Thirty a year of the plate that carries a card-feeding head out over a stack. In mm: x runs back from the lift nut's axis with the plate at home, y sideways.

It travels 90 forward and 10 back. The nut, 10.2 across, reaches down into it and must end both strokes. With the plate 68.2 forward, its front edge must stand at x −152.2, where it pushes dragged cards back into their stack. Two guides, x −20 to 55, leave a channel 50.4 wide and 6.4 high; the height is cut to each batch's measured sheet plus 0.4. The acetal bed beneath is solid behind x −56; ahead of that, only two prongs remain, from y ±27.4 to ±40. They end at x −142, and over the last 9 their inner edges flare to y ±30.4.

Two upright side plates, inner faces at y ±21, take M2.5 screws at x −76 and −37, and have openings from x −58.1 to −43.9. On top sit a rack, M2.5 at x 28, 77 and 126, y 17.7, and a sensor, M2.5 at x −79.5 and −60.5, y 0. A magnet, 8 across and 5 high, is glued into the plate at (104, −14).

Plate and head weigh 2.5 N; the drive pushes with 4 N. At home, stay within radius 152. Dry, indoors.

The channel is 6.4 mm high, so a 6 mm acrylic sheet runs in it with 0.4 mm of play. Sheet sold as 6 mm can be more than 0.4 mm too thick, so each batch is measured before the guides are cut. Acrylic on acetal needs no grease near the cards. The plate is laser-cut, then tapped.

The rear is 50 mm wide for the guides. Ahead of x −30 it narrows to 42 mm, so that the side plates stand against its edges. M2.5 threads, 6 mm deep in those edges, hold them without brackets.

Once the head is out, there is no bed under the middle. Two wings, 66 mm across, pass through the side plates' openings and overlap each prong by 5.6 mm. Fully forward, they stand 6 mm past the prongs' ends; their rear 8 mm still rests there, with 2.6 mm of overlap at the tips.

A slot 110.2 mm long is the 100 mm stroke plus the nut's 10.2 mm, so its ends are the stops. At 11 mm wide it leaves 0.4 mm beside the nut.

The tail ends at x 134. With the plate fully back it still lies within 147 mm of the axis; fully forward, 64 mm remain in the guides.

CAD program (build123d, mm):

```python
"""Slide. The ends of its slot meet the lift nut and end the reach. Its nose pushes dragged cards back into their bank."""

from functools import cache
from build123d import *

SHEET = 6
GLUE_GAP = 0.03
LEAD_IN = 0.4
TAP_D = 2.5
TAP_CORE = 2.05
EDGE_TAP, EDGE_DRILL = 6, 7  # in the edge of a plate
FORK_BOLTS = 19
BED_T = 3
NUT_BODY = 10.2
SLIDE_W, SLIDE_NOSE, SLIDE_NECK, SLIDE_TAIL = 50, -84, -30, 134
WING_X, WING_W = (-58, -44), 66  # they ride on the bed's prongs, ahead of the slide's and head's centre of mass
REACH = (-10, 90)
RACK_SCREWS = [(28, 17.7), (77, 17.7), (126, 17.7)]
MAGNET_D, MAGNET_AT = 8, (104, -14)
ARM_FORK_X = -70
CHEEK_Y = 21
CHEEK_SCREWS = [(-76, BED_T + SHEET / 2), (-37, BED_T + SHEET / 2)]
ON_FLOOR = (Align.CENTER, Align.CENTER, Align.MIN)
HANGING = (Align.CENTER, Align.CENTER, Align.MAX)
UP = (0, 0, 1)
SIDES = (-1, 1)


def pointing(point, way):
    return Location(Plane(point, z_dir=way))


ARM_FORK_SCREWS = [(ARM_FORK_X + s * FORK_BOLTS / 2, 0) for s in SIDES]
SLIDE_EDGE_HOLES = [((x, s * CHEEK_Y, SHEET / 2), (0, -s, 0)) for s in SIDES for x, _ in CHEEK_SCREWS]


def cut_circles(points, diameter):
    with Locations(*points):
        Circle(diameter / 2, mode=Mode.SUBTRACT)


def cut_lead_ins(points, diameter, z, outward=UP):
    """Chamfers the mouths of upright holes in the face at z."""
    with Locations(*[pointing((*p, z), outward) for p in points]):
        Cone(diameter / 2, diameter / 2 + LEAD_IN, LEAD_IN, align=HANGING, mode=Mode.SUBTRACT)


def span(x0, x1, y0, y1):
    """Corners of a rectangle between two x and two y."""
    return (x0, y0), (x1, y0), (x1, y1), (x0, y1)


@cache
def edge_tap():
    """A blind tapped hole with its core, running +z from the mouth."""
    with BuildPart() as hole:
        Cylinder(TAP_D / 2, EDGE_TAP, align=ON_FLOOR)
        Cylinder(TAP_CORE / 2, EDGE_DRILL, align=ON_FLOOR)
    return hole.part


with BuildPart() as slide:
    with BuildSketch() as outline:
        Polygon(*span(SLIDE_NOSE, SLIDE_NECK, -CHEEK_Y, CHEEK_Y), align=None)
        Polygon(*span(SLIDE_NECK, SLIDE_TAIL, -SLIDE_W / 2, SLIDE_W / 2), align=None)
        Polygon(*span(*WING_X, -WING_W / 2, WING_W / 2), align=None)
        fillet(outline.vertices().filter_by(lambda v: v.X == SLIDE_TAIL or abs(v.Y) > SLIDE_W / 2 + 1), 3)
        with Locations((sum(REACH) / 2, 0)):
            SlotOverall(REACH[1] - REACH[0] + NUT_BODY, NUT_BODY + 0.8, mode=Mode.SUBTRACT)
        cut_circles(RACK_SCREWS + ARM_FORK_SCREWS, TAP_D)
        cut_circles([MAGNET_AT], MAGNET_D + GLUE_GAP)
    extrude(amount=SHEET)
    cut_lead_ins([MAGNET_AT], MAGNET_D + GLUE_GAP, SHEET)
    with Locations(*[pointing(*hole) for hole in SLIDE_EDGE_HOLES]):
        add(edge_tap(), mode=Mode.SUBTRACT)

result = slide.part
```
